Between a servo motor's stator and its rear bearing shield, 12,000 times a year, this housing encloses the winding head, clamps the stator and carries the power connector, sealed against splashes. From the stator's rear face (z to the rear, y up, angles from x), on radius 75 come four M8 x 90 screws at −25° and every 90°, with tips at z −68 and heads sunk below the rear face, two 8 mm dowels at 28° and 208°, 8 deep, and an 8 mm earth pin at 118°, 9 deep; the shield meets z 32 with a spigot 123.96 across and 5 long, which carries a 121.5 x 1.5 O-ring at z 29.4 to seal in this housing, and four M6 screws at 28° and every 90°, entering 11. The connector's 28 square foot lies at y 77, centred on x −13.5, z 16, with M3 screws 22.6 apart and a 22 x 1.5 O-ring round its leads; an M4 earth screw is driven from behind, the winding reaches radius 63.3 and z 20, and the shield brings 620 N across.

The housing links two precise faces, so I die-cast it in A380 and turn both ends. The register of 124 H7 centres the shield's spigot.

The M8 heads sit at z 22, in pockets open to the rear and to the side. The inner wall steps in round each pocket. Elsewhere it follows the outline and is about 3.5 thick, which leaves room round the winding. The M6 threads take the other four corners, and their posts are cored from both ends.

The connector's pad stands on the casting and is milled flat at y 77. A hole of 20 passes the leads inside the O-ring. The M3 holes lie outside the ring, so they must not leak: two ribs under the pad keep them blind.

A tab at radius 51.5, 135° takes the earth screw. It is 6.1 thick, enough for a full M4 thread, and faces the open rear, where a driver reaches it before the shield goes on.

The model, in build123d:

```python
"""Winding housing."""

import functools
import math
from build123d import *

SHEET = 0.5
STATOR_SHEETS = 82  # the stack is gauged under load to within 0.25, by a sheet more or less
FRONT_L = 36
STACK_L = STATOR_SHEETS * SHEET
HOUSING_L = 32
HOUSING_AT = FRONT_L + STACK_L
STACK_HALF, CAST_HALF = 76.5, 77
FLANK, VALLEY_R = 30, 6
SCREW_R = 75
TIE_ANGLE, SHIELD_SCREW_ANGLE = -25, 28
TIE_SEAT = 22
TIE_POCKET_R = 8.5
DOWEL_D = 8
DOWEL_OUT = 8
STOCK = 0.6
DRAFT_OUT, DRAFT_IN, DRAFT_LOW = 1, 2, 4
CAST_EDGE = 1.2
HOUSING_PARTING = 3
ROOM_HALF, ROOM_CORNER = 73.6, 2.6
REGISTER_R = 62
REGISTER_FLOOR = 26.3
EARTH_R, EARTH_ANGLE, EARTH_TAB = 51.5, 135, 20.2
PAD, PAD_W = 77, 30
PAD_RIB_TIP, POST_RIB_TIP = 62, 65.6  # where the flanks of a pad's free rib meet, and those of its rib beside a post
POWER_AT, POWER_HOLE = (93, -13.5), 20
FOOT_SCREWS = 22.6
THREADS = {2: (0.4, 1.6), 2.5: (0.45, 2.05), 3: (0.5, 2.5), 4: (0.7, 3.3), 5: (0.8, 4.2), 6: (1, 5), 8: (1.25, 6.8), 12: (1.75, 10.2)}
SHIELD_TAP = (6, 13, 16)
M3_TAP = (3, 6.6, 7.5)
TIE_HOLE = 9
DRILL_POINT = 140
HOUSING_DOWEL_DEPTH = DOWEL_OUT + 2.5


def polar(radius, angle):
    return (radius * math.cos(math.radians(angle)), radius * math.sin(math.radians(angle)))


def turn_by(corners, angle):
    c, s = polar(1, angle)
    return [(p[0] * c - p[1] * s, p[0] * s + p[1] * c, *p[2:]) for p in corners]


def all_round(corners, count=4):
    return [p for k in range(count) for p in turn_by(corners, 360 * k / count)]


TIE_SCREWS = all_round([polar(SCREW_R, TIE_ANGLE)])
SHIELD_SCREWS = all_round([polar(SCREW_R, SHIELD_SCREW_ANGLE)])
DOWELS, EARTH_HOLES = SHIELD_SCREWS[::2], SHIELD_SCREWS[1::2]
EARTH_PIN_AT = EARTH_HOLES[0]
FOOT_HOLES = all_round([(FOOT_SCREWS / 2, FOOT_SCREWS / 2)])
EARTH_AT = polar(EARTH_R, EARTH_ANGLE)
POWER_PAD = Plane((POWER_AT[1], PAD, POWER_AT[0] - HOUSING_AT), x_dir=(1, 0, 0), z_dir=(0, 1, 0))


def rounded(corners, closed=True):
    """Each corner as (start, middle, end) of its arc; a sharp corner gives the same point three times."""
    for k, p in enumerate(corners):
        here = Vector(*p[:2])
        if len(p) < 3 or not p[2] or not closed and k in (0, len(corners) - 1):
            yield here, here, here
            continue
        back, ahead = ((Vector(*corners[i % len(corners)][:2]) - here).normalized() for i in (k - 1, k + 1))
        half = math.radians(back.get_angle(ahead)) / 2
        leg = p[2] / math.tan(half)
        yield here + back * leg, here + (back + ahead).normalized() * (p[2] / math.sin(half) - p[2]), here + ahead * leg


def outline(corners):
    """A face through corners, each rounded by its own radius."""
    arcs = list(rounded(corners))
    edges = []
    for arc, following in zip(arcs, arcs[1:] + arcs[:1]):
        if arc[0] != arc[2]:
            edges.append(Edge.make_three_point_arc(*arc))
        if arc[2] != following[0]:
            edges.append(Edge.make_line(arc[2], following[0]))
    face = Face(Wire(edges))
    return face if face.normal_at().Z > 0 else outline(corners[::-1])


def inset(corners, by):
    """The same outline, with every side moved inward."""
    points = [Vector(*p[:2]) for p in corners]
    way = math.copysign(1, sum(a.cross(b).Z for a, b in zip(points, points[1:] + points[:1])))
    moved = []
    for p, before, here, after in zip(corners, points[-1:] + points, points, points[1:] + points[:1]):
        a, b = (here - before).normalized(), (after - here).normalized()
        shift = Vector(0, 0, way).cross(a + b) * (by / (1 + a.dot(b)))
        radius = p[2] - by * math.copysign(1, way * a.cross(b).Z) if len(p) > 2 and p[2] else 0
        moved.append((here.X + shift.X, here.Y + shift.Y, radius))
    return moved


def drafted(plan, start, end, draft, edge=0):
    """A plan (corners, or a face) at height start, narrowing by the draft toward end, where its edge is rounded."""
    depth = abs(end - start)
    with BuildPart() as prism:
        if isinstance(plan, list):
            loft([Pos(0, 0, start) * outline(plan), Pos(0, 0, start + depth) * outline(inset(plan, depth * math.tan(math.radians(draft))))], ruled=True)
        else:
            extrude(Pos(0, 0, start) * plan, amount=depth, taper=draft)
        if edge:
            fillet(prism.faces().sort_by(Axis.Z)[-1].edges(), edge)
    return prism.part if end > start else prism.part.mirror(Plane.XY.offset(start))


def turned(profile):
    """A profile of (radius, z) corners, revolved about z."""
    with BuildPart() as ring:
        revolve(Plane.XZ * outline(profile), Axis.Z)
    return ring.part


def disc(radius, at=(0, 0)):
    with BuildSketch() as sketch:
        with Locations(at):
            Circle(radius)
    return sketch.face()


def drill_tip(d):
    return d / 2 / math.tan(math.radians(DRILL_POINT / 2))


def stepped_hole(d, depth, pilot, pilot_depth, lead=0.3):
    """A chamfered hole below z = 0 that ends in its pilot drill's point."""
    return turned([(0, 0), (d / 2 + lead, 0), (d / 2, -lead), (d / 2, -depth), (pilot / 2, -depth), (pilot / 2, -pilot_depth), (0, -pilot_depth - drill_tip(pilot))])


def tapped(size, depth, drilled):
    return stepped_hole(size, depth, THREADS[size][1], drilled, 0.1)


def dowel_hole(depth):
    return stepped_hole(DOWEL_D, depth, DOWEL_D - 0.2, depth + 0.7)


def lobes(half, flank_in=0):
    """The cross-shaped outline, half wide; its corners are concentric with the tie screws, unless its flanks are set in."""
    x, y = polar(SCREW_R, -TIE_ANGLE)
    c, s = polar(1, FLANK)
    flank = x * s + y * c + half - x - flank_in
    corner = (flank - half * s) / c
    return all_round([(half, -corner, half - x), (half, corner, half - x), (flank / (s + c), flank / (s + c), VALLEY_R)])


def corner_notch(half, angle, radius, screw_r=SCREW_R):
    """A notch round a screw, its walls square to the two faces of its corner: where it leaves the side, its apex, and where it leaves the flank."""
    side = math.copysign(1, angle)
    flank = Vector(*polar(1, side * (90 - FLANK)))
    apex = Vector(*polar(screw_r, angle)) - Vector(*polar(radius / math.sin(math.radians(45 - FLANK / 2)), side * (45 - FLANK / 2)))
    reach = Vector(*lobes(half)[1][:2]).dot(Vector(flank.X, abs(flank.Y)))
    return Vector(half, apex.Y), apex, apex + flank * (reach - apex.dot(flank))


def screw_pocket(angle, radius):
    """The open pocket round a screw head, flared at its mouth."""
    side, centre = math.copysign(1, angle), Vector(*polar(SCREW_R, angle))
    on_side, apex, on_flank = corner_notch(STACK_HALF - 1.8, angle, radius)
    flare_side, flare_flank = on_side + Vector(*polar(8, -side * 55)), on_flank + Vector(*polar(8, side * (145 - FLANK)))
    return [(p.X, p.Y, r) for p, r in ((apex, radius), (on_side, 2), (flare_side, 1), (centre + (centre - apex) * 2.5, 1), (flare_flank, 1), (on_flank, 2))]


def pocket_wall(angle, radius):
    """The block that a screw pocket is sunk into."""
    on_side, apex, on_flank = corner_notch(ROOM_HALF + 1, angle, radius)
    x, y, r = lobes(ROOM_HALF + 1)[angle > 0]
    return [(apex.X, apex.Y, radius), (on_side.X, on_side.Y, 0.8), (x, y, r), (on_flank.X, on_flank.Y, 0.8)]


def shell_room(tie_post, other_post, half=ROOM_HALF, tie=(SCREW_R, TIE_ANGLE)):
    """The inside of a casting: it follows the outline, and leaves a post of the given radius in each corner."""
    posts = [[(p.X, p.Y, r) for p, r in zip(corner_notch(half, angle, radius, screw_r), (ROOM_CORNER, radius, ROOM_CORNER))]
             for screw_r, angle, radius in ((*tie, tie_post), (SCREW_R, SHIELD_SCREW_ANGLE, other_post))]
    return all_round([*reversed(posts[0]), *posts[1], (*lobes(half)[2][:2], VALLEY_R + CAST_HALF - half)])


def core_pin(d, at, start, end, draft=DRAFT_IN, edge=0.8):
    return drafted(disc(d / 2, at), start, end, draft, edge)


def pad_ribs(across, start, end):
    """The wall under a pad is thicker, and has two ribs that keep the foot's threads blind."""
    half, wall, screw, way = PAD_W / 2 + 5, 71, FOOT_SCREWS / 2, math.copysign(1, across)
    plan = [(-half, PAD - 1.5, 1.2), (-half, wall, 1.2), (-screw - 4.2, wall, 1.5), (-screw, PAD_RIB_TIP, 3.2), (4.2 - screw, wall, 1.5),
            (screw - 3.6, wall, 1.5), (screw - 2.4, POST_RIB_TIP, 2.5), (half - 2, wall - 1, 1.2), (half - 2, PAD - 1.5, 1.2)]
    return drafted([(across + way * x, y, r) for x, y, r in plan], start, end, DRAFT_IN)


def pad_blank(across, parting, end):
    """The raised seat of a foot, with its milling stock."""
    return drafted([(across + dx * (PAD_W / 2 + 0.5), y, 1.5) for dx, y in ((-1, PAD - 5), (1, PAD - 5), (1, PAD + 0.9), (-1, PAD + 0.9))], parting, end, DRAFT_OUT)


REGISTER_BORE = [(REGISTER_R + 0.4, HOUSING_L), (REGISTER_R, HOUSING_L - 1), (REGISTER_R, REGISTER_FLOOR, 0.5), (EARTH_R - 7, REGISTER_FLOOR)]


@functools.cache
def winding_housing_casting():
    rear, floor = HOUSING_L + STOCK, REGISTER_FLOOR + STOCK
    with BuildPart() as housing:
        add(drafted(lobes(CAST_HALF), HOUSING_PARTING, -STOCK, DRAFT_LOW, CAST_EDGE))
        add(drafted(lobes(CAST_HALF), HOUSING_PARTING, rear, DRAFT_OUT, CAST_EDGE))
        add(pad_blank(POWER_AT[1], HOUSING_PARTING, HOUSING_L - 1))
        add(pad_blank(POWER_AT[1], HOUSING_PARTING, 1))
        add(drafted(shell_room(8, 6.5), -STOCK, floor, DRAFT_IN, 1.2), mode=Mode.SUBTRACT)
        add(drafted(disc(REGISTER_R - 0.4), rear, floor, DRAFT_LOW), mode=Mode.SUBTRACT)
        add(pad_ribs(POWER_AT[1], floor + 0.5, 0.5))
        with PolarLocations(0, 4):  # the wall steps in round each screw pocket
            add(drafted(pocket_wall(TIE_ANGLE, TIE_POCKET_R + 3), floor + 1, TIE_SEAT - 3, DRAFT_LOW))
        add(drafted(turn_by([(EARTH_R - 5, -5, 4.8), (69.5, -5, 1), (69.5, 5, 1), (EARTH_R - 5, 5, 4.8)], EARTH_ANGLE), floor, EARTH_TAB, DRAFT_LOW))  # earth tab
        with PolarLocations(0, 4):
            add(drafted(screw_pocket(TIE_ANGLE, TIE_POCKET_R), rear, TIE_SEAT, 3, 0.8), mode=Mode.SUBTRACT)
        for tie, screw in zip(TIE_SCREWS, SHIELD_SCREWS):  # every post is cored
            add(core_pin(TIE_HOLE + 1.6, tie, -STOCK, TIE_SEAT, edge=0), mode=Mode.SUBTRACT)
            add(core_pin(DOWEL_D - 0.6, screw, -STOCK, 13.8), mode=Mode.SUBTRACT)
            add(core_pin(4.7, screw, rear, 16.2), mode=Mode.SUBTRACT)
    return housing.part


with BuildPart() as housing:
    add(winding_housing_casting())
    split(bisect_by=Plane.XY, keep=Keep.TOP)
    split(bisect_by=Plane.XY.offset(HOUSING_L), keep=Keep.BOTTOM)
    split(bisect_by=POWER_PAD, keep=Keep.BOTTOM)
    add(turned([(0, HOUSING_L), *REGISTER_BORE, (0, REGISTER_FLOOR)]), mode=Mode.SUBTRACT)
    with Locations(EARTH_AT):
        Hole(4 / 2, HOUSING_L)
    with Locations(*[Pos(*p, HOUSING_L) for p in SHIELD_SCREWS]):
        add(tapped(*SHIELD_TAP), mode=Mode.SUBTRACT)
    with Locations(*[Pos(*p) * Rot(180, 0, 0) for p in (*DOWELS, EARTH_PIN_AT)]):
        add(dowel_hole(HOUSING_DOWEL_DEPTH), mode=Mode.SUBTRACT)
    with Locations(POWER_PAD):
        CounterSinkHole(POWER_HOLE / 2, POWER_HOLE / 2 + 0.3, 16, 90)
        with Locations(*FOOT_HOLES):
            add(tapped(*M3_TAP), mode=Mode.SUBTRACT)

result = housing.part
```
